A pickup must rest lightly on the work while a slide draws it along. Your spring is the only connection between the slide and the pickup's socket: it lets the pickup rock up and down, and it must hold it straight.

Datum: the socket's M2 screw, x rearward, z 0 on the socket's top face. Two fences on that face stand 8.1 mm apart, and the face ends at x 5. The slide's clamping face looks down at z 3.0, with M2 screws at (7.9, ±3.9) and spacers, 3.5 mm across, under them. A wall across the slide at x 9.9 can serve for aiming.

The pickup touches the work at x −77, and its weight gives about 0.1 N there. We want 0.2 to 0.35 N in total, changing by less than 0.05 N for each degree of tilt. It rocks up to 2° either way. We make 3,000 instruments a year.

A leaf has no play and is stiff sideways, so one strip can be both hinge and spring. I use 301 spring steel, 0.2 mm thick and 8 mm wide, which fits between the fences with 0.1 mm to spare.

The strip lies on the socket, climbs at 45° and ends in a tab 12 x 4 mm under the slide. The tab's rear edge butts on the slide's wall, which aims the pickup.

About 5.3 mm is free to bend. Its stiffness is 190,000 x 8 x 0.2³ / 12 / 5.3 = 190 N mm a radian, or 3.3 N mm a degree. At the skid, 81 mm from the middle of the bend, that is 0.04 N a degree. Formed 4° down, it adds 0.16 N to the weight, 0.26 N in all. With 2° of lift the bending stress is about 380 MPa, low for hard strip.

Laser cutting and bending suit the quantity. The bends have a 1 mm inside radius. With both at 45°, the flats would be level in the free spring. It would add no force, and the skid would press with only 0.1 N, half the least you want. So the lower bend is 41°, which points the free pickup 4° down. The model shows the spring free; the work lifts the skid until both flats are level.

The model, in build123d:

```python
"""Skid spring, free: its lower flat points 4 degrees down, and comes level on the work.

The part's x 0 is 2.5 mm behind the socket's screw, and its z 0 is the socket's top face once level.
The constants are places in the whole tester, where that screw is at x -6 and that face at z 14.8.
"""

from math import radians, tan
from build123d import *

BLOCK_Z = 17
SOCKET_TOP = 14.8
SOCKET_SCREW_X = -6
LEAF_X, LEAF_W, TAB_X, TAB_L, TAB_W = -3.5, 8, 1.9, 4, 12
GROOVE_H = 0.8
CLAMP_SCREWS = [(TAB_X, -3.9), (TAB_X, 3.9)]
SKID_LEAF = dict(t=0.2, r=1, angle=45, rise=BLOCK_Z + GROOVE_H - SOCKET_TOP - 0.2, lower=8.3, upper=2.6, droop=4)  # the droop presses the skid down
UP = (Align.CENTER, Align.CENTER, Align.MIN)


def cranked_leaf(width, t, r, angle, rise, lower, upper, droop):
    """A strip along x with a level upper flat and a drooping lower one; its underside bends up at x = 0, z = 0."""
    run, back = rise * tan(radians(90 - angle)), t * tan(radians(angle / 2))
    flat = [(-t * tan(radians((angle - droop) / 2)), t), (-lower, t), (-lower, 0)]  # the lower flat, before it is turned down
    heel, *end = [(p.X, p.Y) for p in [Vector(x, z).rotate(Axis.Z, droop) for x, z in flat]]
    corners = [(0, 0), (run, rise), (run - back, rise + t), heel]
    with BuildPart() as leaf:
        with BuildSketch(Plane.XZ) as section:
            Polygon(*corners[:2], (run + upper, rise), (run + upper, rise + t), *corners[2:], *end, align=None)
            for corner, radius in zip(corners, (r + t, r, r + t, r)):
                fillet(section.vertices().sort_by_distance(corner)[0], radius)
        extrude(amount=width / 2, both=True)
    return leaf.part


SKID_LEAF_HOLES = [(x - LEAF_X, y) for x, y in [(SOCKET_SCREW_X, 0), *CLAMP_SCREWS]]

with BuildPart() as spring:
    add(cranked_leaf(LEAF_W, **SKID_LEAF))
    with Locations((TAB_X - LEAF_X, 0, SKID_LEAF["rise"])):
        Box(TAB_L, TAB_W, SKID_LEAF["t"], align=UP)
    with Locations(*SKID_LEAF_HOLES):
        Hole(1.1)

result = spring.part
```
